- The strip that touches the cartons when a gripper's side plate squares a layer. It wears, and is renewed on site with hand tools.
- Carrier: a flat aluminium plate, 10 mm thick, that can be tapped. The free land on it is 740 mm long and 147 mm high, below a row of windows.
- It presses on the 800 mm side of a layer with up to 630 N, while cartons slide along it.
- It must not mark or catch cardboard.
- Dry, dusty halls at 5 to 40 °C.
- 600 a year, plus spares.

Cardboard slides easily on acetal and takes no mark from it, as it might from bare aluminium. The strip is a plain rectangle, laser-cut from sheet, then drilled and countersunk in a jig, and rounded along the rim of its face with a router.

It measures 720 × 110 mm and so leaves a margin on the land all round. Spread over that area, 630 N is under 0.01 MPa, so strength does not matter. The thickness of 8 mm comes from the screws and the wear: an M6 countersink takes 3.4 mm, the heads lie 2 mm under the face, and 2.6 mm is left under them.

Eight screws in two rows, 70 mm apart, hold it flat out to the ends. If their heads were flush, the first few tenths of a millimetre of wear would bare the steel. So the countersinks go 2 mm deeper, to 5.4 mm deep and 17.4 mm across. The strip must be changed before 2 mm of wear bares the heads. Corners of 12 mm radius take the points off the ends. The layer is 80 mm longer than the strip, so cartons slide over both ends, and a square edge round the face could scuff or catch them. The whole rim of the face is therefore rounded to 5 mm. After 2 mm of wear 3 mm of that depth is left, where a 3 mm rounding would be down to 1 mm. The pattern is symmetrical, so the strip fits either way up.

CAD program (FreeCAD, mm):

```python
"""Plate facing."""

import FreeCAD as App
import Part
from FreeCAD import Vector

CLEARANCE = {3: 3.4, 4: 4.5, 5: 5.5, 6: 6.6, 8: 9, 10: 11, 12: 13.5, 16: 17.5, 20: 22}


def corners(w, h):
    return [(w / 2, h / 2), (-w / 2, h / 2), (-w / 2, -h / 2), (w / 2, -h / 2)]


def oblong(w, h, thickness, r):
    box = Part.makeBox(w, h, thickness, Vector(-w / 2, -h / 2, 0))
    upright = [e for e in box.Edges if abs(e.CenterOfMass.z - thickness / 2) < 0.01]
    return box.makeFillet(r, upright)


def cutter(profile):
    """Revolves a profile (r, z) about the Z axis."""
    points = [Vector(r, 0, z) for r, z in profile]
    face = Part.Face(Part.makePolygon([*points, points[0]]))
    return face.revolve(Vector(0, 0, 0), Vector(0, 0, 1), 360)


def countersunk(d, cone_d, depth):
    return cutter([(0, 0), (cone_d / 2, 0), (d / 2, (d - cone_d) / 2), (d / 2, -depth), (0, -depth)])


FACING = (720, 110, 8)
FACING_WEAR, FACING_RIM = 2, 5  # the screws' heads lie so deep under the face; its rim is rounded deeper than it wears
FACING_BOLTS = [p for pitch in (220, 660) for p in corners(pitch, 70)]
FACING_SINKS = countersunk(CLEARANCE[6], 2.24 * 6 + 2 * FACING_WEAR, FACING[2])  # a cone of 90 degrees
thickness = FACING[2]

piece = oblong(*FACING, 12)
rim = [e for e in piece.Edges if e.CenterOfMass.z > thickness - 0.01]
piece = piece.makeFillet(FACING_RIM, rim)  # cartons slide over the ends
piece = piece.cut([FACING_SINKS.translated(Vector(x, y, thickness)) for x, y in FACING_BOLTS])

result = piece
Part.show(result)
```
